A robot's lifting deck moves up and down inside a fixed sheet housing, and the ring-shaped opening between them must be closed against fingers and dropped goods. The housing's wall is 888 x 1,368 mm outside, with corners cut 79.4 mm across and 135.6 mm along, and its top edge is 435 mm above the floor. The deck's skirt is 720 x 1,200 mm, centred in it, with 22 mm chamfers bent to a 4 mm outside radius; it may wander 1 mm sideways. A lowered pallet hangs at 465 mm and must keep 25 mm of air beneath it. One is needed for each of 300 robots a year.

Only 5 mm of height is free above the wall before the pallet's 25 mm of air is used up. A flat ring of 2 mm DC01 takes 2 of them: its top is at 437 mm and 28 mm stay open.

The outer edge follows the wall, so the ring can be stitch-welded to it and holds the thin wall in shape. The opening is 728 x 1,208 mm and leaves 4 mm round the skirt. With the deck 1 mm off centre, 3 mm remain on the near side and 5 on the far side: free movement, but no way in for a finger. Its corners are rounded by 8 mm, the skirt's 4 mm plus the gap, so the slot stays even there too.

That makes a band 80 mm wide along sides and ends. It is laser-cut in one piece, because joints would have to be ground flat, and is coated together with the housing.

CAD program (build123d, mm):

```python
"""Housing rim. z = 0 is its underside, on the wall's top edge, 435 mm above the floor."""

import math
from build123d import *

BODY_W = 900
BODY_L = 1380
CUT_X = 82
CUT_Y = 140
CUT_ANGLE = math.degrees(math.atan2(CUT_Y, CUT_X))
PANEL_T = 1.5
HOUSING_INSET = 6
RIM_T = 2
DECK_GAP = 4
DECK_W = 720
DECK_L = 1200
DECK_CUT = 22
SKIRT_T = 2
CUT = Mode.SUBTRACT


def octagon(x, y, cut_x, cut_y):
    """Corners of a chamfered rectangle, anticlockwise from the rear right."""
    return [(x - cut_x, -y), (x, cut_y - y), (x, y - cut_y), (x - cut_x, y), (cut_x - x, y), (-x, y - cut_y), (-x, cut_y - y), (cut_x - x, -y)]


def body_plan(inset=0):
    """The body's outline, moved in evenly."""
    at_end, at_side = (inset * math.tan(math.radians(a / 2)) for a in (CUT_ANGLE, 90 - CUT_ANGLE))
    return octagon(BODY_W / 2 - inset, BODY_L / 2 - inset, CUT_X - inset + at_end, CUT_Y - inset + at_side)


def deck_plan(gap=0):
    cut = DECK_CUT + gap * (2 - math.sqrt(2))
    return octagon(DECK_W / 2 + gap, DECK_L / 2 + gap, cut, cut)


def outline(points, radius=0, mode=Mode.ADD):
    """In a sketch: a polygon with rounded corners."""
    with BuildSketch() as shape:
        Polygon(*points, align=None)
        if radius:
            fillet(shape.vertices(), radius)
    add(shape.sketch, mode=mode)


with BuildPart() as rim:
    with BuildSketch():
        outline(body_plan(HOUSING_INSET), 2 * PANEL_T)
        outline(deck_plan(DECK_GAP), 2 * SKIRT_T + DECK_GAP, CUT)
    extrude(amount=RIM_T)

result = rim.part
```
